A finger of the hand that pushes a bench plane turns this wheel to set the cutting depth. It travels along a fixed, level stud and carries a rocking fork with it.
- Stud: 9/32-24 left-hand (7.14 mm, pitch 1.058 mm), standing 29 mm out of the blade support.
- Fork: two legs with round ends 7.7 mm across, 10.6 mm apart inside and 17 mm over all, straddling the stud's axis. It must be moved both ways with little lost motion, against up to 116 N.
- Fineness: 5 mm of finger movement at the rim may move the fork 0.07 mm at most.
- Travel: 6.4 mm rearwards and about 4 mm forwards from the middle setting.
- The support's back slopes over the stud at 45°, 17 mm ahead of the fork's middle at axis height.

Fingers may be damp or oily. Yearly need: 8,000.

The fineness sets the least diameter: with a 1.058 mm pitch, 0.07 mm for 5 mm of rim needs about 24 mm. I take 31.75 mm, which gives 0.053 mm and an easy reach for the finger.

The sloping support overhead decides the layout. The 8.2 mm wide rim sits at the rear, and a slim 14.7 mm hub runs forward to the fork. In the hub a groove 7.9 mm wide, with a 10 mm neck, takes the 7.7 mm fork ends, so only 0.2 mm is lost on reversing. The groove's walls stand 2.35 mm proud of the neck to push on the legs.

All of it is round, so it is turned from free-cutting steel bar in one piece, tapped left-hand and blackened. Two grooves split the rim into three bands, and a straight knurl of 100 teeth gives a damp finger its hold. The rear face is dished 3 mm deep, which still leaves 18.7 mm of thread.

The part in CadQuery (millimetres):

```python
"""Depth wheel. The origin lies on the axis in the plane of the rear face; z points forward along the stud."""

import cadquery as cq

FINE_D = 7.14  # 9/32-24 left-hand, major diameter
CHAMFER = 0.4
WHEEL_D = 31.75
WHEEL_T = 8.2
WHEEL_L = 21.7
BAND_GROOVE, BAND_FLARE, BAND_DEPTH, HUB_D, NECK_D, NECK = 0.8, 0.4, 1, 14.7, 10, (11.6, 19.5)
KNURL_TEETH, KNURL_DEPTH = 100, 0.25
DISH_D, DISH_DEPTH = 25, 3
BAND_GROOVES = [(WHEEL_T + BAND_GROOVE) * k / 3 - BAND_GROOVE / 2 for k in (1, 2)]


def both_sides(half):
    """The corners of an outline that is symmetric about x, from those of its +y half."""
    return [(x, -y) for x, y in half] + half[::-1]


def turned(outline):
    """A round solid about z, from its (radius, z) corners."""
    return cq.Workplane("XZ").polyline(outline).close().revolve(360, (0, 0, 0), (0, 1, 0))


rim, hub, neck = WHEEL_D / 2, HUB_D / 2, NECK_D / 2
wheel = turned([(0, DISH_DEPTH), (DISH_D / 2, DISH_DEPTH), (DISH_D / 2, 0), (rim - CHAMFER, 0), (rim, CHAMFER), (rim, WHEEL_T - CHAMFER), (rim - CHAMFER, WHEEL_T),
                (hub, WHEEL_T), (hub, NECK[0]), (neck, NECK[0]), (neck, NECK[1]), (hub, NECK[1]), (hub, WHEEL_L - CHAMFER), (hub - CHAMFER, WHEEL_L), (0, WHEEL_L)])

# two grooves part the three knurled bands
groove = both_sides([(-BAND_DEPTH, BAND_GROOVE / 2), (BAND_DEPTH, BAND_GROOVE / 2 + 2 * BAND_FLARE)])
for z in BAND_GROOVES:
    wheel = wheel.cut(turned([(rim + x, z + y) for x, y in groove]))

# straight knurl
knurl = (
    cq.Workplane("XY")
    .polarArray(rim, 0, 360, KNURL_TEETH)
    .polygon(4, 2 * KNURL_DEPTH)
    .extrude(WHEEL_T)
)
wheel = wheel.cut(knurl)

wheel = wheel.cut(cq.Workplane("XY").circle(FINE_D / 2).extrude(WHEEL_L))

result = wheel
```
